We need a worm wheel that is also half of a slip clutch. It swings the thumb of a prosthetic hand, and must slip when somebody pushes the thumb.

The datum is the wheel's axis, with z = 0 in the worm's plane. The hardened steel worm lies 11 mm from the axis. It is right-handed and has one start, 7 mm pitch diameter, 1.885 mm lead (module 0.6), a pressure angle of 20°, and gaps 1.22 mm wide at the pitch line. One turn of the thumb takes 25 turns of the worm.

The wheel sits on a stainless spigot with a cone of 15° half angle, which widens upward from 8.16 mm across at z = -1.7 to its end at z = 2.4. Two disc springs push it up the cone with 500 N; the upper one's 12 mm rim bears on the wheel's underside at z = -2. Slip torque is 1.25 Nm. The pocket round the wheel is 17.4 mm across. The clutch is greased at assembly. Quantity: 200 a year.

Bronze suits both jobs: it runs on a hardened worm and slips on a stainless cone without seizing. The blank is turned, its bore is tapered to the spigot's 15°, and the teeth are hobbed.

The ratio and the lead fix 25 teeth of module 0.6. The outside is 16.5 mm, which leaves 0.45 mm all round in the pocket. The width of 4 mm, from the spring's seat at z = -2 to z = 2, covers most of the cone.

At slip the teeth carry 1.25 / 0.0075 = 167 N. The gaps are throated, so they curve round the worm and it bears along a line across each tooth. The teeth are 1.13 mm thick at the pitch line to use the worm's wide gaps, and their roots are round. In the middle plane the roots lie at 6.75 mm radius and the cone at 4.5 mm, so more than 2 mm of bronze remains there under the teeth.

CAD program (FreeCAD, mm):

```python
"""Swing wheel."""

import FreeCAD as App
import Part
from FreeCAD import Vector
from math import acos, cos, degrees, pi, radians, sin, sqrt, tan

UP = Vector(0, 0, 1)
LEAD_IN = 0.3
MODULE = 0.6
TEETH = 25
WORM_PD = 7
BACKLASH = 0.06
THICKENED = 0.25
ROOT_ROUND = 0.12
PRESSURE_ANGLE = 20
CENTRES = (MODULE * TEETH + WORM_PD) / 2
LEAD_ANGLE = 4.9
WHEEL_ADDENDUM = 0.7
GORGE_R = WORM_PD / 2 - WHEEL_ADDENDUM
HOB_R = WORM_PD / 2 + 1.25 * MODULE
WHEEL_W = 4
WHEEL_OD = 16.5
GASH_RISE = 0.6
CONE_D = 8
CONE_ANGLE = 15


def polar(r, angle):
    return Vector(r * cos(radians(angle)), r * sin(radians(angle)), 0)


def half_tooth(module, teeth, r, thickened=0.0):
    """Half the angle that an involute tooth fills at that radius, in degrees."""
    pitch_r = module * teeth / 2
    involute = lambda a: tan(a) - a
    angle = radians(PRESSURE_ANGLE)
    return degrees((pi * module / 2 + thickened - BACKLASH) / (2 * pitch_r) + involute(angle) - involute(acos(min(1, pitch_r * cos(angle) / r))))


def toothed(teeth, flank, root):
    """A gear's outline; flank gives radius and half angle at its foot, its middle and its tip. The gaps are rounded down to the root radius."""
    edges = []
    for k in range(teeth):
        middle = 360 * k / teeth
        rising, falling = ([polar(r, middle + side * half) for r, half in flank] for side in (-1, 1))
        next_foot = polar(flank[0][0], middle + 360 / teeth - flank[0][1])
        edges += [
            Part.Arc(*rising).toShape(),
            Part.LineSegment(rising[-1], falling[-1]).toShape(),
            Part.Arc(*falling[::-1]).toShape(),
            Part.Arc(falling[0], polar(root, middle + 180 / teeth), next_foot).toShape(),
        ]
    return Part.Wire(edges)


def cone(z):
    """The radius and height of the clutch's cone."""
    return CONE_D / 2 + (z + WHEEL_W / 2) * tan(radians(CONE_ANGLE)), z


def hob_rise(z):
    """How much higher the gaps lie at that distance from the wheel's middle plane: 0.5 mm at the faces, so the limit GASH_RISE is not reached."""
    return min(HOB_R - sqrt(HOB_R ** 2 - z ** 2), GASH_RISE)


def throated_wheel(face):
    """The gaps have round roots and curve round the worm, so that it bears on a line across each tooth."""
    pitch_r, top, half = MODULE * TEETH / 2, WHEEL_OD / 2, face / 2
    sections = []
    for z in (face * k / 6 for k in range(-3, 4)):
        root, thicker = pitch_r - 1.25 * MODULE + hob_rise(z), THICKENED + 2 * hob_rise(z) * tan(radians(PRESSURE_ANGLE))
        flank = [(r, half_tooth(MODULE, TEETH, r, thicker)) for r in (root + ROOT_ROUND, (root + ROOT_ROUND + top) / 2, top + 0.1)]
        section = toothed(TEETH, flank, root)
        section.Placement = App.Placement(Vector(0, 0, z), App.Rotation(UP, degrees(z * tan(radians(LEAD_ANGLE)) / pitch_r)))
        sections.append(section)
    teeth = Part.makeLoft(sections, True, False, False, 8)

    blank = Part.makeCylinder(top, face, Vector(0, 0, -half))
    rims = [e for e in blank.Edges if len(e.Vertexes) == 1]
    blank = blank.makeChamfer(LEAD_IN, rims)
    blank = blank.cut(Part.makeTorus(CENTRES, GORGE_R))
    # Half a pitch round, the blank's seam lies in a gap and splits no tooth
    blank.rotate(Vector(0, 0, 0), UP, 180 / TEETH)
    return teeth.common(blank)


(low_r, low), (high_r, high) = cone(-WHEEL_W), cone(WHEEL_W)
wheel = throated_wheel(WHEEL_W)
wheel = wheel.cut(Part.makeCone(low_r, high_r, high - low, Vector(0, 0, low)))

result = wheel
Part.show(result)
```
